- Keeps a drive shaft's end from sliding out of the open slot in a thumb carrier.
- Datum: the shaft's axis and the drive's mid-plane.
- Shaft: end face at 8.8 mm, with an M2 thread in its centre; its flats lie in the carrier's 3.5 mm slot, which is open at one side.
- Carrier: aluminium, outer face at 9.4 mm, with a round recess 8.05 mm across and 0.6 mm deep over the slot.
- Screw: M2 countersunk, head 4.5 mm across.
- Load: overload torque of 3.8 N m tips the carrier on its shaft and pushes one end toward the slot's opening with about 220 N.
- A thin cloth cover moves over it; sweat may reach it.
- 1,200 a year.

The recess can hold the shaft in its slot if a disc fills it and is screwed to the shaft. An 8 mm disc does so with 0.05 mm of play across. The 220 N then goes from the recess wall through the disc to the M2 screw: 220 / 2.07 mm² = 106 MPa of shear, even if friction under the disc is ignored.

It is 1.35 mm thick, just enough to sink the screw's head, whose cone is 1.24 mm deep. It stands 0.75 mm out of the carrier, and its edges are broken by 0.2 mm to spare the cloth.

The disc needs no hardening, so free-cutting 303 stainless is turned, countersunk and parted from bar, then tumbled.

CAD program (CadQuery, mm):

```python
"""Thumb cap."""

import cadquery as cq

SCREW_HOLE = {2: 2.2, 2.5: 2.7, 3: 3.2, 4: 4.3}
SINK = 2.24  # ISO 10642 head, in thread diameters
THUMB_SHAFT_END = 8.8
THUMB_CAP_D = 8
THUMB_CAP_T = 1.35

result = (
    cq.Workplane("XY", origin=(0, 0, THUMB_SHAFT_END))
    .circle(THUMB_CAP_D / 2)
    .extrude(THUMB_CAP_T)
    .edges("%CIRCLE")
    .chamfer(0.2)
    .faces(">Z")
    .workplane(origin=(0, 0, 0))
    .cskHole(SCREW_HOLE[2], SINK * 2, 90)
)
```
